- A bearing for a tilting grinder body: one at each side, between the body's pivot screw and the frame's side wall. 8,000 a year.
- Datum: the wall's outer face.
- Wall: steel, with a 10.0 mm hole and a 90 degree countersink, 13.5 mm wide at the datum face.
- Body: a flat seat 6.2 mm inside the datum face.
- Screw: M6 socket head, 10 mm across the head, with a fillet under it. It is drawn tight toward the seat and turns with the body.
- The wall must stay free to turn when the screw is tight.
- Locking the tilt pushes the wall outward with 800 N.
- Slow swings of 110 degrees, a few per batch, in flour dust and without oil.

The screw has to be tight while the wall turns freely, so the sleeve takes the clamping itself. It is 6.4 mm long, 0.2 mm more than the seat's depth, and stands just proud of the wall.

I turn it from C360 brass, which runs dry against steel and cuts cleanly. The 9.9 mm barrel has 0.1 mm of play in the hole. The bore is 6.2 mm and opens to 7 mm at the head, to clear the screw's fillet.

The 13 mm conical head sinks into the countersink with about 0.05 mm of end play. Locking the tilt pulls the wall on to this cone: 800 N over some 54 mm² of projected ring is 15 MPa. A 0.4 mm land keeps the head's edge from being sharp. The other end has a small chamfer, which leaves 40 mm² to stand on the seat.

The model, in OpenSCAD:

```openscad
/*
Pivot sleeve. Its head is sunk in the wall, and takes the thrust of the tilt lock.

z runs inward from the head's face, which stands 0.2 outside the wall's outer face.
*/

$fn = 96;

RIM_H = 5.9;
PIVOT_HOLE = 10;
SIDE_PLAY = 0.2;
RIM_PLAY = 0.3;  // added to RIM_H, it gives the seat's depth inside the wall's outer face

// sleeve
d = PIVOT_HOLE - 0.1;
bore = 6.2;
length = RIM_PLAY + RIM_H + SIDE_PLAY;
edge = 0.2;

// its conical head
head = 13;  // diameter
land = 0.4;
mouth = 7;  // clears an ISO 4762 screw's fillet

module sleeve() {
    rotate_extrude()
        polygon([
            [mouth / 2, 0],
            [head / 2, 0],
            [head / 2, land],
            [d / 2, land + (head - d) / 2],
            [d / 2, length - edge],
            [d / 2 - edge, length],
            [bore / 2, length],
            [bore / 2, (mouth - bore) / 2]
        ]);
}

sleeve();
```
